First gear on the shaft of a toy's 6 V motor: it drives three planets at once.

- Shaft: 2.00 mm steel with eight small knurl ridges, 2.08 mm over their tops, along 2.7 mm.
- Planets: 12 teeth, module 0.5, pressure angle 25 degrees, face 2.7 mm, centres 6 mm from the shaft.
- Ratio to the planets: 1 to 1.
- Speed up to 12,500 rpm, both ways. Torque is 2.0 mN m at stall.
- After pressing on, it slides endways between the three planets, out of sight.
- The bore can be held to ±0.04 mm.
- 100,000 a year; greased, indoors.

With a ratio of 1 to 1 the gear has 12 teeth. At stall each planet takes 2.0 / 3 / 3 = 0.22 N, so strength is no issue; quiet running and a sure grip on the shaft are. Injection-moulded acetal gives both.

The bore is 1.98 mm. At the top of its band it is 2.02 mm, and a smooth shaft would slip. The ridges still bite by 0.03 mm a side there, and by 0.05 mm at the nominal size. The wall from bore to tooth root is 1.4 mm, enough to stand the press.

The teeth narrow to points over the last 0.35 mm, so they find the planets' gaps when the motor goes in blind. I give both ends the points and a 0.2 mm chamfer in the bore. The gear can then be pressed on either way round.

The model, in CadQuery:

```python
"""Pinion."""

import math
import cadquery as cq

SHAFT_D = 2
FINE_MODULE = 0.5
FINE_ANGLE = 25
SUN_TEETH = 12
FINE_THINNER = 0.06
POINT_THINNER = 0.5
TOOTH_LEAD = 0.35
PLANET_FACE = 2.7
PINION_BORE = SHAFT_D - 0.02


def polar(radius, degrees):
    return radius * math.cos(math.radians(degrees)), radius * math.sin(math.radians(degrees))


def toothed(teeth, module, angle=20, thinner=0.1, addendum=0.9, dedendum=1.2):
    """Involute outline with the middle of a tooth gap on +x."""
    pitch = module * teeth / 2
    base, tip, root = pitch * math.cos(math.radians(angle)), pitch + addendum * module, pitch - dedendum * module
    between = pitch if base < pitch < tip else (base + tip) / 2

    def half(radius):
        involute = [math.tan(a) - a for a in (math.radians(angle), math.acos(min(1, base / radius)))]
        return 90 / teeth + math.degrees(involute[0] - involute[1] - thinner / 2 / pitch)

    outline = cq.Workplane("XY").moveTo(*polar(root, 180 / teeth - half(root)))
    for k in range(teeth):
        middle, following = (k + 0.5) * 360 / teeth, (k + 1.5) * 360 / teeth
        outline = (
            outline.lineTo(*polar(base, middle - half(base)))
            .threePointArc(polar(between, middle - half(between)), polar(tip, middle - half(tip)))
            .lineTo(*polar(tip, middle + half(tip)))
            .threePointArc(polar(between, middle + half(between)), polar(base, middle + half(base)))
            .lineTo(*polar(root, middle + half(root)))
        )
        if k < teeth - 1:
            outline = outline.lineTo(*polar(root, following - half(root)))
    return outline.close().val()


FINE_GEAR = toothed(SUN_TEETH, FINE_MODULE, FINE_ANGLE, FINE_THINNER)
FINE_POINTS = toothed(SUN_TEETH, FINE_MODULE, FINE_ANGLE, POINT_THINNER, 0)  # the teeth's ends, which find their gaps


def fine_teeth(face):
    """Teeth from z = 0 up, pointed where they slide into mesh."""
    low = FINE_GEAR.translate(cq.Vector(0, 0, TOOTH_LEAD))
    high = FINE_GEAR.translate(cq.Vector(0, 0, face - TOOTH_LEAD))
    end = FINE_POINTS.translate(cq.Vector(0, 0, face))
    return (
        cq.Workplane("XY")
        .add(low)
        .toPending()
        .extrude(face - 2 * TOOTH_LEAD)
        .union(cq.Workplane(obj=cq.Solid.makeLoft([high, end], True)))
        .union(cq.Workplane(obj=cq.Solid.makeLoft([FINE_POINTS, low], True)))
    )


bore = PINION_BORE

teeth = fine_teeth(PLANET_FACE)
result = (
    teeth.cut(cq.Workplane("XY").circle(bore / 2).extrude(PLANET_FACE))
    .edges("%CIRCLE")
    .filter(lambda e: abs(2 * e.radius() - bore) < 0.001)
    .chamfer(0.2)
)
```
